Fingers and grit must be kept out of a small chain drive beside a tug's wheel. The cover has to come off for chain tensioning with the wheel in place, by sliding it backward.

Origin on the axle, at the outer face of the side plate that carries the drive; x outward, y forward, z up.
- The chain runs round the axle with an outside radius of 50 mm, and round the motor shaft at y = -90. Its pins reach x = 24, as does the shaft's end.
- The wheel's hub, 80 mm across, passes outward through the cover. The 136 mm rim starts at x = 30.
- Two spacer bolts, 26 mm high with M4 threads, stand at y = -104, z = ±38.
- The side plate ends at y = -139 and stands from z = -47 to 47. At y = 60 it has a flange of the same height, out to x = 25, that closes most of the front. A slot 38 mm high, open at the plate's rear end, lets the motor's shaft in; the motor's face, at x = -6, covers it as far as y = -135.

Suspension parts come within 53 mm above the axle. Dusty floor, no load but knocks. 800 a year.

Between the chain at x = 24 and the rim at x = 30 there are 6 mm for sheet and clearances. I use 1.5 mm stainless 304 resting on the spacer bolts, from x = 26 to 27.5. That leaves about 2 mm to the chain and 2.5 to the rim.

It is a shallow box, laser-cut and folded three times: top, bottom and rear. The front stays open, because the side plate's flange closes most of it. With 105 mm of height it stays half a millimetre below the lowest suspension part, which hangs at the unit's middle and so clears the guard in a tilt too. The chain has about 1 mm above and below.

To slide off backward past the hub, the outer face has a slot 85 mm wide, open to the front, with a round end about the axle. It clears the hub by 2.5 mm above, below and behind; ahead of the hub it stays open, where the wheel's rim covers most of it. The flanges stop 1 mm short of the side plate's face, so they don't scrape; the top and bottom ones lie 4 mm outside its edges.

Small square reliefs at the two rear corners keep the folds from tearing. They run through the flanges' full depth, which leaves a gap of about 3 mm at each corner for sealant to fill. Two M4 screws hold it.

Sheet alone keeps fingers out but not grit: up to 4 mm stay open along the side plate's top and bottom edges and at the ends of its flange, 3 mm at the rear corners, 2.5 mm between the slot's edge and the rim, 5 mm between the plate's flange and the rim, 1 mm between the rear fold and the plate and between the flange's outer edge and the cover, and the last 4 mm of the motor shaft's slot. So I close them with soft seals, past which the cover still slides. Two belong to the cover: brush strip 4 high, glued to the outer face along the slot's edge, with its backing nicked to follow the round end, and sealant in the rear corners.

The others sit on the drive unit, and I ask its designer for them:
- foam strip on the side plate's face, along both edges (9 high, 8 thick, standing 5 past the edge) and along its rear end above and below the shaft's slot (3 wide, 2 thick);
- on the plate's flange, foam on the two ends (5 thick), brush strip on the outer edge (7 high, 84 long), and foam above and below that brush (2 thick);
- a foam block in the slot's mouth, glued to the motor's face (40 high, 10 long, 8 thick). It fills the plate's 6 mm and the 1 mm up to the cover's rear fold.

The cover squeezes each foam by 1 mm. Without the drive unit's seals, grit still gets in. The brushes rub on the turning wheel and wear, so they are looked at whenever the chain is tensioned; the finest dust passes between their bristles.

The model, in CadQuery:

```python
"""Chain guard. Slides off backward round the wheel's hub, and out through the opening in the tug's side wall when the drive unit is swivelled.

The origin here is on the floor, under the drive unit's middle: the brief's x = 0 lies at x = 88, and its z = 0 at z = 75."""

import cadquery as cq

PLAY = 1
WHEEL_D = 150
AXLE_Z = WHEEL_D / 2
CHEEK_X = 82
CHEEK_T = 6
CHEEK_FAR = 139
CHEEK_NEAR = 60
GUARD_T, GUARD_SPACER, GUARD_HALF, GUARD_SLOT, GUARD_SCREWS = 1.5, 26, 52.5, 85, [(-104, AXLE_Z + s * 38) for s in (1, -1)]
GUARD_X = CHEEK_X + CHEEK_T + GUARD_SPACER
CLEAR = {3: 3.4, 4: 4.5, 5: 5.5, 6: 6.6, 8: 9, 10: 11}  # clearance holes, ISO 273

deep = GUARD_SPACER + GUARD_T - PLAY
guard = (
    cq.Workplane("XY", origin=(GUARD_X + GUARD_T - deep, -CHEEK_FAR, AXLE_Z))
    .box(deep, CHEEK_FAR + CHEEK_NEAR, 2 * GUARD_HALF, centered=(False, False, True))
    .faces(">X").edges("not >Y").fillet(2 * GUARD_T)
    .faces("<X or >Y").shell(-GUARD_T)
)
cutouts = (
    cq.Workplane("YZ", origin=(GUARD_X + GUARD_T, 0, 0))
    .pushPoints([(-CHEEK_FAR, AXLE_Z + s * GUARD_HALF) for s in (1, -1)])
    .rect(7, 7)  # corner reliefs, filled with sealant after folding
    .pushPoints([(CHEEK_NEAR, AXLE_Z)])
    .slot2D(2 * CHEEK_NEAR + GUARD_SLOT, GUARD_SLOT)  # brush strip is glued along its edge, toward the rim
    .pushPoints(GUARD_SCREWS)
    .circle(CLEAR[4] / 2)
    .extrude(-deep)
)

result = guard.cut(cutouts)
```
